Turning the key of a chest lock slides this piece 10 mm sideways, to hold or free a catch under the lid. From the key's axis, with the piece at mid-travel: the key's bit is 3 mm thick and sweeps a 15 mm radius; two posts with 6 mm necks, 4.5 mm long between shoulders, stand 27 mm left and right, 20 mm up; a detent spring, 0.8 mm thick, must be rooted 38 mm up; and the catch is a 2.5 mm plate from 15 to 17.5 mm right, with an eye from 59 to 70 mm up. Lifting the locked lid loads it upward with 110 N; it must clear the catch when drawn back, and 60 are needed a year.

One flat piece can do all of this: a body on the posts, a notch for the key, and a hooked arm up to the catch. It is laser cut from 4 mm S235 steel, which leaves 0.5 mm of play between the shoulders.

Two slots, 16 mm long, run on the 6 mm necks and limit the travel to 10 mm. The key's notch is 15 mm wide. The bit can carry the bolt almost 9 mm before slipping out, and the spring finishes the throw, so the key never forces the bolt against its stop.

The nose reaches 17 mm at mid-travel. Locked, it passes 4.5 mm beyond the catch; drawn back, it stops 3 mm short.

A slit for the spring cuts the 12 mm arm to 6 mm, its weakest place. There 110 N gives about 42 MPa, far below the steel's 235. The bolt stays bright for soldering and is then oiled.

The model, in OpenSCAD:

```openscad
// Bolt. Drawn at mid-throw.

$fn = 96;

THROW = 10;
NECK_D = 6;
BOLT_T = 4;
BOLT_L = 84;
BOLT_LOW = 10;
BOLT_TOP = 30;
TALON_W = 15;  // the notch that takes the key's bit; the bit leaves it before the bolt meets its stop
TALON_H = 7;
HOOK_W = 12;
BOLT_NOSE = 17;
NOSE_Z = 60;
NOSE_H = 8;
POSTS = [[-27, 20], [27, 20], [-40, 42.8]];  // the detent spring, rooted in the bolt, snaps past the third, which is not used here
SPRING_T = 0.8;
SOLDER_GAP = 0.05;
SPRING_Z = 38;
SPRING_ROOT = 6;

CORNER_R = 2;
NOSE_CHAMFER = 1.5;
eps = 0.01;

// A rectangle by its limits.
module patch(x0, x1, y0, y1) {
    translate([x0, y0]) square([x1 - x0, y1 - y0]);
}

module rounded(r) {
    offset(r = r) offset(delta = -r) children();
}

module plate() {
    rounded(CORNER_R) patch(-BOLT_L / 2, BOLT_L / 2, BOLT_LOW, BOLT_TOP);
}

module hook() {
    patch(-HOOK_W / 2, HOOK_W / 2, BOLT_TOP, NOSE_Z);
}

module nose() {
    hull() {
        patch(-HOOK_W / 2, BOLT_NOSE - NOSE_CHAMFER, NOSE_Z, NOSE_Z + NOSE_H);
        patch(-HOOK_W / 2, BOLT_NOSE, NOSE_Z + NOSE_CHAMFER, NOSE_Z + NOSE_H - NOSE_CHAMFER);
    }
}

module talon() {
    rounded(CORNER_R) patch(-TALON_W / 2, TALON_W / 2, 0, BOLT_LOW + TALON_H);
}

module slots() {
    for (i = [0, 1])
        translate(POSTS[i])
            hull()
                for (side = [-1, 1])
                    translate([side * (THROW - 0.3) / 2, 0]) circle(d = NECK_D + 0.3);
}

module spring_slit() {
    patch(-HOOK_W / 2 - eps, SPRING_ROOT - HOOK_W / 2, SPRING_Z - SOLDER_GAP, SPRING_Z + SPRING_T + SOLDER_GAP);
}

linear_extrude(height = BOLT_T, center = true)
    difference() {
        union() {
            plate();
            hook();
            nose();
        }
        talon();
        slots();
        spring_slit();
    }
```
